Behind the motor can of an underwater thruster the three motor wires are joined to a round cable. A cover has to keep that joint dry at 80 m, where the sea presses with 0.8 MPa.
- Can: 48 mm across, with a tail 42 mm in diameter and 14 mm long. The tail has a groove, 38.9 mm at its bottom, for an O-ring of 2 mm cord, 9.5 mm from the shoulder.
- The wires leave the tail's end 13.8 mm off the axis; their joints need about 30 mm of length.
- Cable gland: M16 x 1.5, thread 8 mm long, with a 23 mm flange that seals on a flat face. It stands 27 mm out, on the motor's axis.
- In one place a frame's inner face lies 149 mm behind the can's shoulder, and the cable must leave its gland and turn down in front of it.
- The cover is seldom removed. 6 a year.

The cover is round from end to end, so it is turned, from PVC bar: it doesn't corrode against the can, cuts easily and takes epoxy. The O-ring does the sealing and the epoxy only holds the cover on; at depth the sea pushes it home with 0.8 x π/4 x 42² = 1.1 kN.

The socket is 42.1 mm, which leaves the O-ring a 1.6 mm gap and squeezes its 2 mm cord by 20%. A chamfer at the mouth leads the ring in. The socket goes 32 mm deep, and behind it the inside narrows over 17 mm to the gland's thread. That gives 35 mm behind the tail for the joints and guides the cable to the middle.

Outside, a 50 mm barrel leaves nearly 4 mm of wall, with a hoop stress of about 5 MPa. A short cone leads to a 25 mm neck, whose end face takes the gland's flange. The thread is 12 mm deep for the gland's 8. At 74 mm, or 101 with the gland, it leaves 48 mm for the cable to turn before the frame.

The part in CadQuery (millimetres):

```python
"""Cable cone."""

import cadquery as cq

TAIL_D = 42
CONE_D, CONE_L, CONE_TAPER, NECK_D, NECK_L = 50, 34, 15, 25, 25
GLAND_D = 16
GLAND_PITCH = 1.5
GLAND_TAPPED = 12

CONE_END, CONE_BORE = -CONE_L - CONE_TAPER - NECK_L, TAIL_D + 0.1
CONE_OUTSIDE = [(NECK_D / 2, CONE_END), (NECK_D / 2, -CONE_L - CONE_TAPER), (CONE_D / 2, -CONE_L), (CONE_D / 2, 0)]
COVER_MOUTH = [(CONE_BORE / 2 + 0.6, 0), (CONE_BORE / 2, -1.5)]     # leads the O-ring in
CONE_INSIDE = [*COVER_MOUTH, (CONE_BORE / 2, 2 - CONE_L), ((GLAND_D - GLAND_PITCH) / 2, -CONE_L - CONE_TAPER)]

gland_bore = cq.Workplane("XY", origin=(0, 0, CONE_END)).circle(GLAND_D / 2).extrude(GLAND_TAPPED)

result = (
    cq.Workplane("XZ")
    .polyline([*CONE_OUTSIDE, *CONE_INSIDE, (CONE_INSIDE[-1][0], CONE_END)])
    .close()
    .revolve(360, (0, 0, 0), (0, 1, 0))
    .cut(gland_bore)
)
```
